This pin fixes two neighbouring layers of a children's construction kit to each other.
- Datum: the plane between the layers. Each layer's face lies 0.1 mm from it.
- Each layer has a hole with a 7.8 mm step 1.3 mm deep, then a 6.7 mm bore. Bore and pin both vary by 0.03 mm either way.
- Some holes are blind, with floors at least 6.1 mm from the datum.
- The pin must stop half way by itself, so that both layers are held equally.
- A child of eight pushes it in and pulls it out by hand, many times, with 50 N at most.
- Worst load: two pins 10 mm apart hold a leg. If it jams with the motor stalled, about 11 N acts up to 90 mm away, so about 100 N of shear on each.
- 50 to a kit, 48 red and 2 black: 3 million a year.

Repeated hand assembly with 0.03 mm of scatter on both parts rules out a solid press fit. The shank is 6.6 mm and clears the bore. Four low ribs on each end, 6.86 mm over their crests, do the gripping. A 1 mm slit splits each end into two halves that spring inward, which should give about 25 N, to be tested.

Acetal springs back well and slides on the layers' holes. At 3 million a year the injection mould makes eight at a time.

A 7.4 mm collar, 2.8 mm long, lands on the floors of both steps and centres the pin. Each end reaches 6 mm from the datum, short of the blind holes' floors. The bore is 4.7 mm at the ends, for a wall of about 0.95 mm in the shank; the collar's is 1.4 mm. At the slit's root some 15 mm² remain, so 100 N gives 6.7 MPa of shear.

CAD program (CadQuery, mm):

```python
"""Anchor pin. Each end is slit down to the collar, and springs into its hole."""

import math
import cadquery as cq

PITCH = 10
BAR = 9.8  # section of every rod: 0.2 of play between layers
HALF = BAR / 2
DRAFT = 1
BORE = 6.7
MOUTH_DEPTH = 1.3
PEG = BORE - 0.1
PEG_LENGTH = 6
PEG_BORE = 4.7
PIN_RIBS = BORE + 0.16  # over the crests: this pin's slit ends should go in and out with about 25 N
RIB_WIDTH, RIB_FLANK, SLIT = 0.7, 25, 1
FLANGE = 7.4  # the collar lies in the holes' steps, with play all round


def lean(height, degrees=DRAFT):
    return abs(height) * math.tan(math.radians(degrees))


def turned(points):
    """A solid of revolution about x from (x, radius) corners."""
    return cq.Workplane("XY").polyline(points).close().revolve(360, (0, 0, 0), (1, 0, 0))


def rib(x0, x1, across):
    """A low rib along x, with sloping flanks and led in at both ends; its crest is part of a cylinder."""
    crest, depth = across / 2, 0.4
    half = RIB_WIDTH / 2 + depth / math.tan(math.radians(RIB_FLANK))
    wedge = (
        cq.Workplane("YZ", origin=(x0, 0, 0))
        .polyline([(crest - depth, -half), (crest, -RIB_WIDTH / 2), (crest + 0.1, 0), (crest, RIB_WIDTH / 2), (crest - depth, half)])
        .close()
        .extrude(x1 - x0)
    )
    barrel = turned([(x0, 0), (x0, 0.15 - crest), (x0 + 0.4, -crest), (x1 - 0.4, -crest), (x1, 0.15 - crest), (x1, 0)])
    return wedge.intersect(barrel)


SEAT = (PITCH - BAR) / 2 + MOUTH_DEPTH  # from the plane between two layers to the floor of a hole's step
TIP = PEG - 0.3

# A tube; its bore is drafted from both ends.
half_profile = [(SEAT, FLANGE / 2), (SEAT, PEG / 2), (PEG_LENGTH - 0.4, PEG / 2), (PEG_LENGTH, TIP / 2)]
bore = [(PEG_LENGTH, PEG_BORE / 2), (0, PEG_BORE / 2 - lean(PEG_LENGTH, 0.6)), (-PEG_LENGTH, PEG_BORE / 2)]
result = turned([(-x, r) for x, r in half_profile[::-1]] + half_profile + bore)

# The four ribs on the two sprung halves of each end.
end_rib = rib(PEG_LENGTH - 3.1, PEG_LENGTH - 0.1, PIN_RIBS)
for angle in (45, 135, 225, 315):
    turned_rib = end_rib.rotate((0, 0, 0), (1, 0, 0), angle)
    result = result.union(turned_rib).union(turned_rib.mirror("YZ"))

# A drafted slit right across each end, from its root out through the tip.
root, tip = SEAT + 0.1, PEG_LENGTH + 0.1
wide = SLIT / 2 + lean(tip - root)
slit = (
    cq.Workplane("XY")
    .polyline([(root, -SLIT / 2), (tip, -wide), (tip, wide), (root, SLIT / 2)])
    .close()
    .extrude(HALF, both=True)
)
result = result.cut(slit).cut(slit.mirror("YZ"))
```
